- Job: right half of a closed gearbox in a walking toy. It carries the motor.
- Datum: hind axle and mid-plane, where the left half meets it. x rearward, y up, z left.
- Motor, size 130: axis at (-30.9, 36.2), front face at z = 3, back at z = -22. Can 20.1 mm with flats 15.1 mm apart in x; front boss 6.15 mm.
- Gear pins, 2 mm: (-19.8, 38.1) and (-11.8, 30.2), ending at z = -1.6; (-9.9, 19.1), ending at z = -9.6. Their gears end at z = 5, 1.5 and -6.2.
- Crank journal, 7.4 mm once fitted: (-13, 7.5). Axles, 4 mm: (0, 0) and (-67, 11).
- Cranks turn from z = -15.8 outward.
- Two 2.4 mm chassis pegs: (-48, 11.5) and (0, 27.5).
- Loads: 188 N on the journal when a leg is forced; 12 N at the last gear.
- Two pairs of 1.1 mm wires pass outside and must stay off moving levers.
- Grease inside, hair outside.
- 100,000 a year.

The first gear mesh is the most sensitive, so one piece should place both motor and gear pins. I mould this half in ABS as a tub 15.5 mm deep with 1.5 mm walls, 0.3 mm clear of the crank.

The motor slides in from outside until its face meets a 1.5 mm plate. Its boss enters a 6.2 mm bore there, which sets the 11.25 mm distance to the first pin. One washer-head screw, 10 mm from the motor's axis, laps about 1 mm over the can and keeps it in.

The pins stand in 4 mm bosses that end 0.15 mm short of the gears. The first boss is almost 19 mm tall, so a web ties it to the motor's pocket.

The journal bore is 7.5 mm wide and 2.2 mm long: 188 N / (7.4 × 2.2) = 12 MPa. Three bosses with 4.6 mm spigots locate the other half and take its screws. A fork and a hook outside hold the wires.

The model, in FreeCAD:

```python
"""Right gearbox."""

import math
import FreeCAD as App
import Part
from FreeCAD import Vector

SHOULDER = (-67, 11)
THIN = 1.5
DRAFT = 1
PLAY = 0.1
GAP = 0.3
LEAD_IN = 0.4
SCREW_DEEP = 10
FLANGE_SCREW = 5
PILOT_D, BOSS_D = 1.8, 5
SPIGOT_H = 1.2  # the boss that enters the tube round a screw's well
SPIGOT_D = 4.6
FAR = 70  # beyond any wall
MODULE = 0.5
LAST_MODULE = 0.6
PINION_TEETH = 10
WHEEL_TEETH = 35
OUTPUT_TEETH = 30
STAGES = [(LAST_MODULE, OUTPUT_TEETH), *3 * [(MODULE, WHEEL_TEETH)]]  # from the crank back to the motor
HIP_ARM = 15
CRANK_BEARING, TRAIN_BEARINGS = 150, (75, 100, 135, 190)  # from the hip to the crank, and on from shaft to shaft


def polar(length, bearing):
    return App.Rotation(Vector(0, 0, 1), bearing).multVec(Vector(length, 0, 0))


CRANK = polar(HIP_ARM, CRANK_BEARING)
SHAFTS = [CRANK]
for bearing, (module, teeth) in zip(TRAIN_BEARINGS, STAGES):
    SHAFTS.append(SHAFTS[-1] + polar(module * (PINION_TEETH + teeth) / 2, bearing))
GEAR_SHAFTS, MOTOR = SHAFTS[3:0:-1], SHAFTS[4]
WHEEL_T = 3
WHEEL_GAP = 0.5
PINION_T = 4
LAST_PINION_T = 8.2
WHEEL_TOPS = [12 - k * (WHEEL_T + WHEEL_GAP) for k in range(3)]
PIN_D = 2
PIN_LENGTHS = (16, 16, 24)
PIN_TOP = 14.4
PIN_BOSS_D = 4
MOTOR_FACE = 3
MOTOR_D = 20.1
MOTOR_FLATS = 15.1
MOTOR_LENGTH = 25
MOTOR_NOSE = (6.15, 1.7)
MOTOR_BACK, MOTOR_SCREW = MOTOR_FACE - MOTOR_LENGTH, MOTOR + Vector(10, 0, 0)
AXLE_D = 4
BOX_HALF = 15.5
BOX_OUTLINE = [(5, -4.4), (5, 40), (-9, 49.2), (-41.1, 49.2), (-41.1, 22), (-46, 17), (-72.5, 17), (-72.5, 6), (-40, 6), (-35, 9.5), (-24.7, 9.5), (-24.7, -1.7), (-22, -4.4)]
BOX_SCREWS, BOX_PEGS, BOX_PEG_D = [(-57, 11.5), (-25, 18), (0.6, 36.6)], [(-48, 11.5), (0, 27.5)], 2.4
WIRE_FORK, WIRE_HOOK, WIRE_SLOT = (-74.6, 13), (-41.9, 36), 1.3  # they keep the battery's and the motor's wires off the levers
JOURNAL_D = 7.4
JOURNAL_IN = 13


def widened(outline, z, by, radius=0, narrowed=0):
    """A counter-clockwise outline at height z, moved outward all round, its corners rounded and then narrowed."""
    points, corners = [Vector(x, y, z) for x, y in outline], []
    for a, p, b in zip(points[-1:] + points, points, points[1:] + points[:1]):
        u, v = (p - a).normalize(), (b - p).normalize()
        way = (u + v) * 0.5
        cosine = way.Length
        corner = p + Vector(way.y, -way.x, 0) * ((by - narrowed) / cosine ** 2)
        if u.cross(v).z > 0:
            r = radius - narrowed if radius else 0
        else:
            r = max(radius, 0.01) + narrowed  # an inner corner opens as a cone, even a sharp one
        if r:
            reach = r * math.sqrt(1 - cosine ** 2) / cosine
            middle = corner + (v - u).normalize() * (r / cosine - r)
            corners.append([corner - u * reach, middle, corner + v * reach])
        else:
            corners.append([corner])
    edges = []
    for corner, following in zip(corners, corners[1:] + corners[:1]):
        if len(corner) == 3:
            edges.append(Part.Arc(*corner).toShape())
        edges.append(Part.LineSegment(corner[-1], following[0]).toShape())
    return Part.Wire(edges)


def loss(height, draft=DRAFT):
    return abs(height) * math.tan(math.radians(draft))


def slab(corners, z0, z1, grow=0, radius=0, draft=DRAFT / 2):
    """A polygon with round corners from z0, where it is larger by grow, narrowing by its draft to z1."""
    return Part.makeLoft([widened(corners, z0, grow, radius), widened(corners, z1, grow, radius, loss(z1 - z0, draft))], True, True)


def oblong(x0, x1, y0, y1):
    return [(x0, y0), (x1, y0), (x1, y1), (x0, y1)]


def centred(width, height, x=0, y=0):
    return oblong(x - width / 2, x + width / 2, y - height / 2, y + height / 2)


def post(at, root, tip, d, draft=DRAFT / 2):
    """A boss or a cored hole along Z that has the diameter d at its tip."""
    base, way = Vector(at[0], at[1], root), Vector(0, 0, math.copysign(1, tip - root))
    if draft:
        return Part.makeCone(d / 2 + loss(tip - root, draft), d / 2, abs(tip - root), base, way)
    return Part.makeCylinder(d / 2, abs(tip - root), base, way)


def bore(at, z0, z1, d):
    return post(at, z0, z1, d, 0)


def pilot(at, mouth, end):
    """The cored hole for a tapping screw, which narrows from its mouth."""
    return post(at, mouth - 0.5, end, PILOT_D + 0.05 - 2 * loss(end - mouth, DRAFT / 2))


def spigot(at, root, tip, d, draft=0):
    """A peg or pilot with a chamfered tip."""
    return post(at, root, tip, d, draft).common(post(at, root, tip, d - 2 * LEAD_IN, 45))


def countersink(at, mouth, way, d, size=LEAD_IN):
    """The lead-in of a hole that runs that way from its mouth."""
    return post(at, mouth, mouth + way * size, d, 45)


def motor_pocket(grow=PLAY, z0=1 - MOTOR_BACK, z1=-MOTOR_FACE, draft=DRAFT / 2):
    """The motor goes in from outside the right half, until its face meets the plate that its front boss enters."""
    flats = slab(centred(MOTOR_FLATS, 30, MOTOR.x, MOTOR.y), z0, z1, grow + loss(z1 - z0, draft), draft=draft)
    return post(MOTOR, z0, z1, MOTOR_D + 2 * grow, draft).common(flats)


def motor_tower():
    return slab(centred(MOTOR_FLATS + 3.2, MOTOR_D + 3.8, MOTOR.x, MOTOR.y), BOX_HALF - THIN, -MOTOR_FACE - THIN, 0, 1)


def gearbox_tub(depth=0):
    return slab(BOX_OUTLINE, 0, BOX_HALF - depth, -depth, 2.2 - depth / 2)


def wire_slot():
    return slab(centred(WIRE_SLOT, 4, *WIRE_FORK), -1, 5)


def wire_guides():
    (x, y), (hook_x, hook_y) = WIRE_FORK, WIRE_HOOK
    fork = slab(oblong(x - 2, x + 3, y - 0.8, y + 0.8), 0, 7).cut(wire_slot())
    outer, inner, low = hook_x - WIRE_SLOT / 2 - 1.3, hook_x - WIRE_SLOT / 2, hook_y - WIRE_SLOT
    return [fork, slab([(outer, low - 1.3), (hook_x + 1.5, low - 1.3), (hook_x + 1.5, low), (inner, low), (inner, low + 5), (outer, low + 5)], 0, 12)]


def gearbox_half():
    floor = BOX_HALF - THIN
    half = gearbox_tub().cut(gearbox_tub(THIN))
    bosses = [post(at, floor, floor - THIN, d) for at, d in (((0, 0), 7.8), (SHOULDER, 9.4))] + [post(CRANK, floor, JOURNAL_IN + GAP, JOURNAL_D + 3)]
    bosses += [post(at, floor, 0, BOSS_D + 0.2) for at in BOX_SCREWS]
    bosses.append(motor_tower())
    bosses += [slab(centred(3, 3.4, at[0] + web, at[1]), floor, end) for at, web, end in ((GEAR_SHAFTS[0], -1.5, -MOTOR_FACE - THIN), (BOX_SCREWS[2], 2.2, 0))]
    ends = [top - WHEEL_T - length - 0.15 for top, length in zip(WHEEL_TOPS, (PINION_T, PINION_T, LAST_PINION_T))]
    bosses += [post(at, floor, -end, PIN_BOSS_D) for at, end in zip(GEAR_SHAFTS, ends)] + [spigot(at, 1, -SPIGOT_H, SPIGOT_D) for at in BOX_SCREWS]
    bosses += wire_guides()
    half = half.fuse(bosses).removeSplitter()
    half = half.cut(motor_pocket(2 * PLAY, BOX_HALF, BOX_HALF - 0.8, 30))
    half = half.fuse(post(MOTOR_SCREW, floor, -MOTOR_BACK, BOSS_D)).removeSplitter()
    half = half.cut(motor_pocket())
    holes = [post(at, -10, length - PIN_TOP, PIN_D + 0.02) for at, length in zip(GEAR_SHAFTS, PIN_LENGTHS)] + [pilot(at, -SPIGOT_H, SCREW_DEEP - 1) for at in BOX_SCREWS]
    holes += [countersink(at, -end, 1, PIN_D + 0.02) for at, end in zip(GEAR_SHAFTS, ends)]
    holes += [bore(MOTOR, 0, -10, MOTOR_NOSE[0] + PLAY / 2), countersink(MOTOR, -MOTOR_FACE, -1, MOTOR_NOSE[0] + PLAY / 2, GAP), post(MOTOR_SCREW, 1 - MOTOR_BACK, -MOTOR_BACK - FLANGE_SCREW - 0.8, PILOT_D - PLAY / 2)]
    holes += [bore(at, -1, FAR, AXLE_D + PLAY) for at in ((0, 0), SHOULDER)]
    holes += [hole for at in BOX_PEGS for hole in (bore(at, floor - 1, FAR, BOX_PEG_D + 2 * PLAY), countersink(at, BOX_HALF, -1, BOX_PEG_D + 2 * PLAY))]
    holes.append(bore(CRANK, 0, FAR, JOURNAL_D + PLAY))
    return half.cut(holes).removeSplitter()


result = gearbox_half().mirror(Vector(0, 0, 0), Vector(0, 0, 1))
Part.show(result)
```
